- Two of these per sweeper, 600 a year, tie the frame's long rails together and carry the electrical box.
- Datum: x from the machine's middle, z above the floor.
- Rails: inner faces at x ±279.2, from z 421.9 to 472.7.
- Deck plate below: top at z 421.9.
- Box: its flat floor rests at z 472.7. It is held to each member by two M6 screws from above, at x ±190; nothing can be reached from below once the frame is welded.
- Load: box and contents about 20 kg on two members, with bumps of 3 g.
- Dry inside the covers, with some dust.

The gap between the rails and the height from deck to box floor leave a straight member, 558.4 long and 50.8 high. Square S235 tube of that size needs only a saw cut at each end. It is welded to the rails and the deck and powder coated with them.

The screws come from above and no nut can be held, so the tube itself is tapped. A wall of 6.35 mm gives the M6 threads more than one diameter of length, without weld nuts or inserts. Only the top wall is drilled.

Strength is no issue: at 3 g each screw sees about 20 × 9.81 × 3 / 4 = 150 N. The two holes are alike about the middle, so the tube can't be put in the wrong way round end for end.

CAD program (OpenSCAD, mm):

```openscad
// Cross tube, along x about the machine's middle; z = 0 is the tube's own middle, 447.3 above the floor.

$fn = 96;

SIDES = [1, -1];
T6 = 6.35;
FRAME_HALF = 330;
RAIL = 50.8;
RAIL_X = FRAME_HALF - RAIL / 2;
BOX_BOLT_X = 190;

side = RAIL;
wall = T6;
length = 2 * RAIL_X - RAIL;
taps = [for (u = SIDES) [u * BOX_BOLT_X, 0, 0]];


// Holes along -z of each place, from above it to depth below it.
module drill(places, d, depth, above) {
    for (place = places)
        translate(place - [0, 0, depth])
            cylinder(d = d, h = depth + above);
}

module rounded_square(size, r) {
    offset(r = r)
        square(size - 2 * r, center = true);
}

difference() {
    rotate([90, 0, 90])
        linear_extrude(height = length, center = true)
            difference() {
                rounded_square(side, 1.5 * wall);
                rounded_square(side - 2 * wall, 0.5 * wall);
            }
    drill(taps, 6, 0, side);
}
```
